At the back of a restaurant robot a main switch, a charging socket and a USB port sit in a recess that has to be kept free of splashes and crumbs. The recess is a slot shape with round ends, 106 x 50 mm at its mouth and 17 mm deep, with slightly tapered walls. The tallest socket stands 11.5 mm off its floor. The floor is 2.5 mm thick and has a slit of 24.2 x 2.2 mm, centred 2.5 mm below the recess's upper edge. The panel has a round finger hollow 18 mm across and 3 mm deep, centred 1 mm below the lower edge, so it also cuts away the outer 3 mm of that edge. Staff open the cover by hand, often daily, and it must not get lost. One goes on each robot, 4,000 a year.

A soft cover can seal, hold itself shut and act as its own hinge, so this is one piece of pressed silicone, which also stands repeated bending and cleaning.

The face is 2 mm thick, and the lip round it is 5 mm deep overall. The lip is 0.2 to 0.3 mm larger than the recess all round, and that squeeze both seals and holds. At the finger hollow only the lip's inner 2 mm bear on the recess. The face's inside stays 3.5 mm clear of the tallest socket.

A 1.5 mm thick tab reaches about 7 mm below the lower edge, over the finger hollow, to pull on.

A tether of 24 x 2 mm runs from the upper edge through the slit. A barb on each side keeps it from coming out. Pulling the lip free takes 5 mm. With barbs close behind the floor, that is about a third of the tether's free length, which is then 14.6 mm. Silicone stands that stretch, but it takes about 25 N at a modulus of 2 MPa and narrows the tether by some 3 mm. Barbs only 0.7 mm wider than the tether, which overlap the floor by 0.6 mm on each side, would then slip through the slit, and the flap would come off in the hand.

So the tether is 15 mm longer, with its barbs that much further behind the floor. It slides out through the slit unstretched, and the flap folds up out of the way. The barbs are 3 mm wider than the tether on each side and overlap the floor by 2.9 mm. They taper over 15 mm to a tail 18 mm wide and 15 mm long, by which they are drawn through the slit from behind. The tail ends 45 mm behind the floor, where there is room.

The model, in build123d:

```python
"""Port flap, drawn in its place on the robot: x points forward, into the recess, and z up from the ground; the outside of its face lies at x = PORT_X."""

import math
from build123d import *

THIN = 2.5
PORT_Z = 187
PORT = (106, 50)
PORT_X = -225
PORT_FLOOR = -208
TETHER = (24, 2)
SLACK = 15  # how far the tether slides out before its barbs meet the floor
BARB = (3, 15)  # how much wider than the tether on each side; length of its taper
TAIL = (18, 15)  # width and length


def pillar(tip, way, length, d, draft=1):
    """A round boss or hole of diameter d at its tip, which widens by the draft along way."""
    plane = Plane(tip, z_dir=way)
    return Solid.make_cone(d / 2, d / 2 + length * math.tan(math.radians(draft)), length, plane) if draft else Solid.make_cylinder(d / 2, length, plane)


def stadium(x, z, size, grow=0.0, y=0):
    """A slot-shaped outline across x."""
    with BuildSketch(Plane((x, y, z), (0, 1, 0), (1, 0, 0))) as slot:
        SlotOverall(size[0] + 2 * grow, size[1] + 2 * grow)
    return slot.sketch.face().outer_wire()


def mirrored(half):
    return [*half, *((x, -y) for x, y in half[::-1])]


top = PORT_Z + PORT[1] / 2 - 2.5
with BuildPart() as flap:
    add(Solid.make_loft([stadium(PORT_X, PORT_Z, PORT, 0.3), stadium(PORT_X + 5, PORT_Z, PORT, 0.1)], True))  # its lip is squeezed into the recess
    add(Solid.make_loft([stadium(PORT_X + 2, PORT_Z, PORT, -3.6), stadium(PORT_X + 6, PORT_Z, PORT, -3.4)], True), mode=Mode.SUBTRACT)
    add(pillar((PORT_X, 0, PORT_Z - PORT[1] / 2 - 1), (1, 0, 0), 1.5, 12, 0))  # pull tab
    with BuildSketch(Plane.XY.offset(top - TETHER[1] / 2)):  # tether with a barb on each side, behind the recess's floor, and a tail to draw it through the slit
        barb = PORT_FLOOR + THIN + 0.1 + SLACK
        Polygon(*mirrored([(PORT_X + 1, TETHER[0] / 2), (barb, TETHER[0] / 2), (barb, TETHER[0] / 2 + BARB[0]), (barb + BARB[1], TAIL[0] / 2), (barb + BARB[1] + TAIL[1], TAIL[0] / 2)]), align=None)
    extrude(amount=TETHER[1], dir=(0, 0, 1))

result = flap.part
```
